Job: join two load rollers into a rocking pair under a pallet truck's fork tip. One plate stands on each side of the rollers.

From the rocking axis:
- The roller axles lie 55 mm ahead and behind, level with it. Each ends in a flat face with an M10 thread.
- The rocking pin is 20 mm and runs in a bush of 23 mm outside diameter.
- An 8 mm stop pin, fixed in the arm that carries the pair, lies 25 mm away. The pair must turn through 76° between its stops, symmetrically about the direction toward the fork's heel.
- The floor is 42.5 mm below.
- The arm's cheek begins 11.8 mm outside the axle's end face; the bush's 1.5 mm flange lies in that gap.

The pair carries 8.7 kN on concrete with dock edges. 1,200 a year.

One plate takes 4.35 kN at the pin and passes about 2.2 kN to each axle.

Laser-cut S355, 10 mm thick, fills the gap to the cheek apart from the bush's flange and 0.3 mm of play. It gives the bush 22 MPa. Nothing may stand out on that side, so the M10 axle screws are countersunk.

The outline is a 30 mm radius at the middle, running into 19 mm at the ends. It clears the floor by 12.5 mm. The stop is a curved slot, 8.4 mm wide, cut with the outline at no extra step. It leaves 6.8 mm of steel to the edge, and bending there is about 26 MPa.

Because the slot is symmetrical, the same plate serves either side of either fork. After cutting, the axle holes are countersunk and the plate is tumbled and zinc-plated. The bush hole is reamed last, so that no zinc tightens the bush's fit.

The part in OpenSCAD (millimetres):

```openscad
// Bogie plate, laid flat on its roller side: z = 0 is the face on the axles' ends, the rocking axis is x = y = 0, and -x points to the fork's heel.

$fn = 96;
eps = 0.01;

SIDES = [-1, 1];
CLEAR_10 = 11;  // ISO 273
BUSH_OD = 23;
BOGIE_HALF = 55;
BOGIE_T = 10;

function polar(radius, angle, about = [0, 0]) =
    about + radius * [cos(angle), sin(angle)];

// Points along an arc, without its last one.
function arc(radius, start, end, about = [0, 0], steps = 48) =
    [for (k = [0 : steps - 1]) polar(radius, start + (end - start) * k / steps, about)];

// The face inside a belt that runs round discs [x, y, radius].
module belt(discs) {
    hull()
        for (d = discs)
            translate([d[0], d[1]])
                circle(d[2]);
}

module curved_slot(radius, start, end, wide) {
    polygon(concat(
        arc(radius + wide / 2, start, end),
        arc(wide / 2, end, end + 180, polar(radius, end)),
        arc(radius - wide / 2, end, start),
        arc(wide / 2, start + 180, start + 360, polar(radius, start))
    ));
}

module holes(points, diameter) {
    for (p = points)
        translate(p)
            circle(d = diameter);
}

// Countersinks for ISO 10642 heads, down from z.
module sink(points, z, size) {
    deep = 0.62 * size;
    for (p = points)
        translate([p[0], p[1], z - deep])
            cylinder(h = deep + eps, r1 = size / 2, r2 = 1.12 * size + eps);
}

BOGIE_TILT = [-10, 66];  // the lift's 56 degrees and 10 each way for the floor: over a dock's edge the bogie can't turn over
BOGIE_STOP_R = 25;

ends = [for (s = SIDES) [s * BOGIE_HALF, 0]];
half = (BOGIE_TILT[1] - BOGIE_TILT[0]) / 2;

difference() {
    linear_extrude(height = BOGIE_T)
        difference() {
            union()
                for (end = ends)
                    belt([[0, 0, 30], [end[0], end[1], 19]]);
            curved_slot(BOGIE_STOP_R, 180 - half, 180 + half, 8.4);
            holes(ends, CLEAR_10);
            holes([[0, 0]], BUSH_OD);
        }
    sink(ends, BOGIE_T, 10);
}
```
